Two of these a year join a gearmotor to the bearing housing of a track drive and keep their shafts in line. Taking the gearbox face as datum, the motor offers a 36 mm face, a 22 mm pilot 2 mm high, and four M3 threads on a 28 mm circle. The bearing housing ends at 27.8 mm in a 36.95 mm cylinder; four M4 screws on a 30 mm circle, turned 45° from the motor's screws, come through it and reach 8.8 mm past that face. The housing's inner bearing, 22 mm outside, lies 0.2 mm inside that face, and only this part keeps it from sliding out. A 16 mm coupling turns between 4.5 and 26.5 mm. The torque reaction is 4 N m at most in use, though the gearmotor can stand 6 N m for a moment. Both sit in a dry hull: the one in the nose has 48 mm of room across the axis, and the one in the tail has a bulkhead 21.85 mm from its axis.

Alignment matters more than strength here: 6 N m on four screws at 14 mm radius is only 107 N each. So the part is turned from 6061, with a 22.05 mm register for the motor's pilot and a 37 mm register, 2 mm deep, that slips over the bearing housing.

A 19 mm bore leaves 1.5 mm round the coupling, and a ledge 1.5 mm wide that holds the bearing's outer ring in. The motor screws go in from the far end through 6 mm counterbores that stop 7 mm above the gearbox face. They sit between bore and outside with at least 1.5 mm of wall on either side.

The M4 threads lie between them, 10 mm deep, in the 40 mm body, which clears the tail's bulkhead by 1.85 mm. Below 14 mm the body steps down to 37 mm, enough to cover the motor's face. All screw holes are drilled on the mill after turning.

The part in build123d (millimetres):

```python
"""Motor bell."""

import math
from functools import cache
from build123d import *

Z = Vector(0, 0, 1)
THREAD_PITCH = {2.5: 0.45, 3: 0.5, 4: 0.7, 5: 0.8, 6: 1, 8: 1.25}
CLEARANCE = {2.5: 2.9, 3: 3.4, 4: 4.5, 5: 5.5, 6: 6.6, 8: 8.4}
LEAD = 0.5  # lead-in chamfer
WHEEL_BEARING = (8, 22, 7)  # bearing 608: bore, outside, width
CARRIER_D = 40
REGISTER_D = 37
REGISTER_L = 2
BEARING_Z = -2
BEARING_SPAN = 10
END_PLAY = 0.2
INNER_BEARING_Z = BEARING_Z - BEARING_SPAN - 2 * WHEEL_BEARING[2]
CARRIER_END = INNER_BEARING_Z - END_PLAY
CARRIER_SCREW_R, MOTOR_SCREW_R = 15, 14
MOTOR_Z = -54
MOTOR_PILOT_D = 22
BELL_BORE, BELL_FLOOR, BELL_WAIST_D, BELL_WAIST_L = 19, 7, 37, 14


def outline(points):
    """A polygon; a third number rounds that corner, or chamfers it if negative."""
    with BuildSketch(mode=Mode.PRIVATE) as sketch:
        with BuildLine():
            Polyline([p[:2] for p in points], close=True)
        make_face()
        for x, y, size in (p for p in points if len(p) == 3):
            corner = sketch.vertices().sort_by_distance((x, y, 0))[0]
            fillet(corner, size) if size > 0 else chamfer(corner, -size)
    return sketch.sketch


def half_section(points):
    """The section of a round piece from (diameter, z) points, to be revolved about Z."""
    return Plane.XZ * outline([(p[0] / 2, *p[1:]) for p in points])


def polar(radius, angle):
    return radius * math.cos(math.radians(angle)), radius * math.sin(math.radians(angle))


def bolt_circle(radius, count, start=0):
    return [polar(radius, start + 360 * k / count) for k in range(count)]


def bored(at, along, d, depth, **more):
    """One row of a hole table; the depth is that of the full diameter."""
    return {"at": tuple(at), "along": tuple(along), "d": d, "depth": depth, **more}


def tapped(at, along, size, thread, pitch=None):
    pitch = pitch or THREAD_PITCH[size]
    return bored(at, along, round(size - pitch, 1), thread + 3 * pitch, tap=size, tap_depth=thread, pitch=pitch)


def drills(table):
    """What the drills and taps of a hole table take away."""
    cutters = []
    for h in table:
        d, depth = h.get("ream", h["d"]), h["depth"]
        mouth = [(h["tap"], 0), (h["tap"], h["tap_depth"]), (d, h["tap_depth"])] if "tap" in h else [(d, 0)]
        shape = Solid.revolve(half_section([(0, -0.5), (mouth[0][0], -0.5), *mouth[1:], (d, depth), (0, depth + 0.3 * d)]).face(), 360, Axis.Z)
        cutters.append(Plane(h["at"], z_dir=h["along"]).location * shape)
    return cutters


BELL_L = CARRIER_END - MOTOR_Z
BELL_TAPS = [tapped((x, y, BELL_L), -Z, 4, 10) for x, y in bolt_circle(CARRIER_SCREW_R, 4, 45)]


@cache
def make_motor_bell():
    """Origin on the gearbox's face."""
    with BuildPart() as bell:
        revolve(half_section([(MOTOR_PILOT_D + 0.05, 0, -LEAD), (BELL_WAIST_D, 0, -LEAD), (BELL_WAIST_D, BELL_WAIST_L),
                              (CARRIER_D, BELL_WAIST_L, -LEAD), (CARRIER_D, BELL_L + REGISTER_L), (REGISTER_D, BELL_L + REGISTER_L, -LEAD),
                              (REGISTER_D, BELL_L), (BELL_BORE, BELL_L), (BELL_BORE, 2.5), (MOTOR_PILOT_D + 0.05, 2.5)]), Axis.Z)
        with Locations((0, 0, BELL_L)):
            with PolarLocations(MOTOR_SCREW_R, 4):
                CounterBoreHole(CLEARANCE[3] / 2, 3, BELL_L - BELL_FLOOR)
        add(drills(BELL_TAPS), mode=Mode.SUBTRACT)
    return bell.part


result = make_motor_bell()
```
